A short level bar under each motor of a spraying drone feeds two nozzle bodies, one at each end. Renters must be able to take the bodies off for cleaning.

- The bodies butt on the bar's ends, 107 mm each side of its middle.
- Each has a collar with a 15.3 mm bore that slips 11 mm over the bar, and a 12.7 mm spigot that goes 18 mm in.
- An O-ring on the spigot is 13.6 mm across when free and seals 14 mm in, in a 13 mm bore.
- An M3 set screw in the collar, 6 mm from the end, keeps the body on. The two screws come from opposite sides, level: each from the right as one faces its end of the bar, with the feed tube up.
- Liquid arrives from above at the middle, through a coped 16 by 1 mm tube.
- Pressure 5 bar; pesticides and fertilisers.
- Yearly need: 1,200.

Collar and seal bore together call for 15 by 1 mm tube, a stock size. In 316 it stands up to fertiliser and can be welded to the feed tube. It is sawn to 214 mm, and a 7 mm hole in the top lets the liquid in.

The ends need more care, since the O-ring is pushed past a drilled hole each time a nozzle goes back on. The mouth is turned to 13.9 mm, wider than the free ring, and narrows on a 15 degree cone to 13.4. That relief runs to 8.5 mm deep and covers the hole, so the ring passes its edge with hardly any squeeze and isn't shaved. A second cone leads it into the 13 mm bore.

The set screw enters a 3.1 mm hole and holds the body by shape, not by friction. At 5 bar the liquid pushes a body off with 0.5 x 133 mm² = 66 N. On the 0.8 mm wall left there, that is 28 MPa of bearing pressure.

CAD program (build123d, mm):

```python
"""Crossbar."""

import math
from build123d import *

UP = (Align.CENTER, Align.CENTER, Align.MIN)
DOWN = (Align.CENTER, Align.CENTER, Align.MAX)
CUT = Mode.SUBTRACT
CROSSBAR_D, CROSSBAR_WALL, CROSSBAR_L = 15, 1, 214
KNEE_SCREW = 6
KNEE_HOLE = 3.1
BAR_MOUTH, BAR_RELIEF, BAR_LEAD = 13.9, (13.4, 8.5), 15  # the ring, 13.6 across, enters on a cone of this angle, and passes the screw's hole in a relief
BOOM_PORT = 7


def sin(degrees):
    return math.sin(math.radians(degrees))


def cos(degrees):
    return math.cos(math.radians(degrees))


def turned(points, axis=Axis.Z):
    """The solid of revolution of (radius, length) points."""
    with BuildPart(mode=Mode.PRIVATE) as part:
        with BuildSketch(Plane.XZ if axis == Axis.Z else Plane.XY) as section:
            Polygon(*(points if axis == Axis.Z else [(x, r) for r, x in points]), align=None)
        revolve(axis=axis)
    return part.part


BAR_HOLES = [Rot(0, 0, turn) * Pos(CROSSBAR_L / 2 - KNEE_SCREW, CROSSBAR_D / 2, 0) * Rot(-90, 0, 0) for turn in (0, 180)]


def crossbar_mouth(side):
    """One end of the bore, from its mouth to where the O-ring seals, as (radius, x)."""
    mouth, relief, bore, deep = BAR_MOUTH / 2, BAR_RELIEF[0] / 2, CROSSBAR_D / 2 - CROSSBAR_WALL, BAR_RELIEF[1]
    run = cos(BAR_LEAD) / sin(BAR_LEAD)
    return [(r, side * (CROSSBAR_L / 2 - x)) for r, x in ((mouth, 0), (relief, (mouth - relief) * run), (relief, deep), (bore, deep + (relief - bore) * run))]


r, end = CROSSBAR_D / 2, CROSSBAR_L / 2
with BuildPart() as bar:
    add(turned([(r, -end), (r, end), *crossbar_mouth(1), *crossbar_mouth(-1)[::-1]], Axis.X))
    Cylinder(BOOM_PORT / 2, CROSSBAR_D, align=UP, mode=CUT)
    with Locations(*BAR_HOLES):
        Cylinder(KNEE_HOLE / 2, CROSSBAR_D / 2, align=DOWN, mode=CUT)

result = bar.part
```
